An 11.7 kg robotic mower is carried by one gloved hand at its tail, either hanging nose down, with 115 N pulling straight away from the rear wall and jerks of three times that, or lifted by the tail alone. The handle fixes under the chassis floor, which is flat and 62 mm above the lawn, with 4.2 mm screws 17 and 32 mm ahead of the rear wall and 99 mm to each side of the centre; the edge between floor and wall has a 4.5 mm bevel, and the wall is flat to 97 mm each side of the centre, where corners of 30 mm radius begin. It may hang 17 mm below the floor and reach 95 mm behind the wall, and it passes through an opening in a bumper that shifts 7 mm, 118 mm to each side at 12 mm below the floor and 98 mm at 56 mm above it. It stays outdoors from -10 to 50 °C; 100,000 are needed a year.

Hanging nose down is the hard case, because the pull lies above the feet and draws the handle off the wall. The feet then bend alone: 115 N x 20 mm / 2 = 1.15 N m each.

Each foot is a tray 11 mm deep with 3 mm walls, section modulus about 160 mm³, so it sees 7 MPa, and 22 MPa in a jerk. Moulded PP-GF30 carries that and does not mind water. A 4 mm radius joins foot and shoulder, and the chassis bevel leaves room for it. When only the tail is lifted, the shoulders press on the rear wall and relieve the feet.

The grip stands 63 mm behind the wall, with some 130 mm of straight length inside, enough for a glove. It is 19 mm thick with bevelled lower edges. The whole piece is hollow and open at the top, so one straight core forms it with its cross ribs; a cap welded on later closes the section. The screw heads sit in counterbores from below.

The part in CadQuery (millimetres):

```python
"""Handle, as it stands on the mower.

The origin lies on the lawn, on the centre line, 95 mm ahead of the chassis's rear wall; +x is the rear, +z is up.
"""

import math
import cadquery as cq

WALL = 3.0
DRAFT = 1.0
SIDES = (-1, 1)  # left, right
CLEAR = {2.9: 3.4, 3.5: 4.2, 4.2: 5.0}
REAR_FLOOR_Z = 62
HANDLE_SCREWS, HANDLE_TOP = [(63, 99), (78, 99)], 86
HANDLE = [(55, 109, 2), (138, 112, 24), (177, 86, 24), (177, -86, 24), (138, -112, 24), (55, -109, 2),
          (55, -88, 2), (130, -90, 10), (158, -72, 12), (158, 72, 12), (130, 90, 10), (55, 88, 2)]


def tan(degrees):
    return math.tan(math.radians(degrees))


def pairs(half):
    """Each point (x, y) on the left and on the right."""
    return [(x, s * y) for x, y in half for s in SIDES]


def outline(points, grow=0.0, z=0.0):
    """A polygon through (x, y) or (x, y, corner radius), grown all round."""
    corners = [cq.Vector(p[0], p[1], z) for p in points]
    turn = math.copysign(1, sum(a.x * b.y - b.x * a.y for a, b in zip(corners, corners[1:] + corners[:1])))
    spots = []
    for k, (p, c) in enumerate(zip(points, corners)):
        u, v = (c - corners[k - 1]).normalized(), (corners[(k + 1) % len(points)] - c).normalized()
        bend = math.atan2(u.cross(v).z, u.dot(v))
        c = c + cq.Vector(u.y + v.y, -u.x - v.x, 0).normalized() * (turn * grow / math.cos(bend / 2))
        if len(p) < 3 or not p[2]:
            spots.append([c])
            continue
        r = max(p[2] + grow * turn * math.copysign(1, bend), 0.3)
        leg = r * math.tan(abs(bend) / 2)
        spots.append([c - u * leg, c + (v - u).normalized() * (r / math.cos(bend / 2) - r), c + v * leg])
    edges = []
    for here, there in zip(spots, spots[1:] + spots[:1]):
        if len(here) == 3:
            edges.append(cq.Edge.makeThreePointArc(*here))
        if (there[0] - here[-1]).Length > 1e-6:
            edges.append(cq.Edge.makeLine(here[-1], there[0]))
    return cq.Wire.assembleEdges(edges)


def stepped(points, *levels):
    """The outline carried through levels (z, grow)."""
    return cq.Workplane(obj=cq.Solid.makeLoft([outline(points, grow, z) for z, grow in levels], True))


def drafted(points, z0, z1, draft=DRAFT, grow=0.0):
    """The outline at z0, narrowing toward z1."""
    return stepped(points, (z0, grow), (z1, grow - abs(z1 - z0) * tan(draft)))


def profile_cut(points, grow=0.0):
    """A side profile (x, z), right across the mower."""
    prism = cq.Solid.extrudeLinear(outline(points, grow, -300), [], cq.Vector(0, 0, 600))
    return cq.Workplane(obj=prism).rotate((0, 0, 0), (1, 0, 0), 90)


def peg(x, y, d, z0, z1, draft=0.6):
    """A round boss or hole, d across at z0, narrowing toward z1."""
    h = abs(z1 - z0)
    return cq.Workplane(obj=cq.Solid.makeCone(
        d / 2, d / 2 - h * tan(draft), h, cq.Vector(x, y, z0), cq.Vector(0, 0, math.copysign(1, z1 - z0))))


HANDLE_FOOT, HANDLE_X = REAR_FLOOR_Z - 11, 95  # its shoulders bear on the chassis's rear wall when the tail is lifted, its feet alone when the mower hangs from it
HANDLE_SEAT = HANDLE_FOOT + 3.4  # of the screws' heads
HANDLE_ROOT = 4
HANDLE_NOTCH = [(30, REAR_FLOOR_Z), (HANDLE_X - 0.3, REAR_FLOOR_Z, HANDLE_ROOT), (HANDLE_X + 0.3, 95), (30, 95)]


def handle_body(wall=0.0):
    side = [(50, HANDLE_FOOT), (112, HANDLE_FOOT), (150, REAR_FLOOR_Z), (185, REAR_FLOOR_Z), (185, 100), (50, 100)]
    body = drafted(HANDLE, HANDLE_TOP + bool(wall), 50, DRAFT, -wall).intersect(profile_cut(side, -wall))
    if wall:
        return body
    # the grip's edges are bevelled
    bevelled = stepped(HANDLE, (REAR_FLOOR_Z - 0.5, -3), (REAR_FLOOR_Z + 3.5, 1), (100, 1))
    arms = cq.Workplane("XY", origin=(40, -130, 50)).box(side[2][0] - 40, 260, 50, centered=False)
    return body.intersect(bevelled.union(arms))


# the hollow, less the ribs and the screws' bosses
hollow = handle_body(WALL)
grip_ribs = (
    cq.Workplane("XY", origin=(170, 0, 60))
    .rarray(1, 32, 1, 4)
    .rect(20, 1.8)
    .extrude(HANDLE_TOP - 4 - 60, taper=0.6)
)
hollow = hollow.cut(grip_ribs)
for x, t, top in ((HANDLE_X + 1.4, 3, HANDLE_TOP + 2), (126, 2, HANDLE_TOP - 4)):
    for s in SIDES:
        hollow = hollow.cut(cq.Workplane("XY", origin=(x, s * 100, 50)).rect(t, 32).extrude(top - 50, taper=0.6))
for x, y in pairs(HANDLE_SCREWS):
    hollow = hollow.cut(peg(x, y, 9.6, REAR_FLOOR_Z + 1, HANDLE_FOOT, -10))

handle = handle_body().cut(hollow).cut(profile_cut(HANDLE_NOTCH))

# screw holes, with seats for the heads from below
handle = handle.cut(
    cq.Workplane("XY", origin=(0, 0, 50))
    .pushPoints(pairs(HANDLE_SCREWS))
    .circle(CLEAR[4.2] / 2)
    .extrude(20)
)
for x, y in pairs(HANDLE_SCREWS):
    handle = handle.cut(peg(x, y, 9, HANDLE_SEAT, 50, -1))

result = handle
```
